An unlubricated air valve needs the fixed part in which its spool runs. The alumina spool is 11.98 mm across, stands upright and moves 3.5 mm either way from the middle, which is the datum. Its middle land is 1.7 mm wide and must never shut off the supply; its end lands reach from 18.5 to 29 mm. The housing has a 22 mm bore with air rooms 4 mm wide at 0 (supply), ±10 (outlets) and ±20 mm (exhausts), and pilot rooms at ±34 mm, whose air must get behind the spool. Flat plugs close the bore at ±35 mm. Neighbouring rooms must be sealed from each other at 7 bar. The supply opening also throttles the pump and should have 2.5 to 3 mm² of area. The air is dry and oil-free; 300 a year.

With no oil and no seals on the spool, the bore has to stay round and wear very little. I choose alumina: pressed, cut while green, fired, then ground. That rules out threads and favours even walls, so it is a plain tube, 70 mm long, 21.9 mm outside and 12 mm inside, held between the end plugs.

A single 1.9 mm hole admits the supply. Its 2.8 mm² throttles the pump, and it is wider than the 1.7 mm land, so some air always passes. Outlets and exhausts have four 3 mm holes each and do not restrict.

Six grooves, 2 mm wide, lie midway between the ports and beyond the outer ones. They leave 1.3 mm to the housing's bore, which squeezes a 1.5 mm O-ring by 0.2 mm. Notches 4 mm wide and 3 mm deep across both ends lead pilot air behind the spool, and a 13 mm mouth opens the bore there.

CAD program (CadQuery, mm):

```python
"""Sleeve."""

import cadquery as cq

RUN_PLAY = 0.1
GROOVE_W = 2
GROOVE_DEPTH = 1.3
VALVE_H = 90
END_PLUG_H = 10
VALVE_BORE = 22
SPOOL_BORE = 12
PORT_PITCH = 10
SLEEVE_L = VALVE_H - 2 * END_PLUG_H
SLEEVE_PORTS = [k * PORT_PITCH for k in range(-2, 3)]  # exhaust, near drive, supply, far drive, exhaust
SLEEVE_GROOVES = [(k + 0.5) * PORT_PITCH for k in range(-3, 3)]
SLEEVE_HOLE_D, SLEEVE_MOUTH, NOTCH_W, NOTCH_H = 3, 13, 4, 3
METER_D = 1.9  # one supply hole meters the air, which spares the pump's bellows when its liquid outlet is wide open


def cross_holes(plane, d, heights, across):
    return (
        cq.Workplane(plane)
        .pushPoints([(0, z) for z in heights])
        .circle(d / 2)
        .extrude(across, both=True)
    )


def ring_groove(d, z):
    return (
        cq.Workplane("XY", origin=(0, 0, z - GROOVE_W / 2))
        .circle(d)
        .circle(d / 2)
        .extrude(GROOVE_W)
    )


stock = 0

sleeve = (
    cq.Workplane("XY")
    .circle((VALVE_BORE - RUN_PLAY) / 2 + stock)
    .circle(SPOOL_BORE / 2 - stock)
    .extrude(SLEEVE_L / 2 + stock, both=True)
)

for z in SLEEVE_GROOVES:
    sleeve = sleeve.cut(ring_groove(VALVE_BORE - 2 * (GROOVE_DEPTH - stock), z))

sleeve = sleeve.cut(cq.Workplane("YZ").circle(METER_D / 2).extrude(-VALVE_BORE))

ports = [z for z in SLEEVE_PORTS if z]
for plane in ("YZ", "XZ"):
    sleeve = sleeve.cut(cross_holes(plane, SLEEVE_HOLE_D, ports, VALVE_BORE))

for s in (-1, 1):
    mouth = (
        cq.Workplane("XZ")
        .polyline([
            (0, s * SLEEVE_L),
            (SLEEVE_MOUTH / 2, s * SLEEVE_L),
            (SLEEVE_MOUTH / 2, s * (SLEEVE_L / 2 - NOTCH_H - 0.2)),
            (0, s * (SLEEVE_L / 2 - NOTCH_H - 0.2 - SLEEVE_MOUTH / 2)),
        ])
        .close()
        .revolve(360, (0, 0, 0), (0, 1, 0))
    )
    sleeve = sleeve.cut(mouth)

# Notches let pilot air behind the spool
for z in (-SLEEVE_L / 2, SLEEVE_L / 2):
    sleeve = sleeve.cut(
        cq.Workplane("XY", origin=(0, 0, z)).box(2 * VALVE_BORE, NOTCH_W, 2 * NOTCH_H)
    )

result = sleeve
```
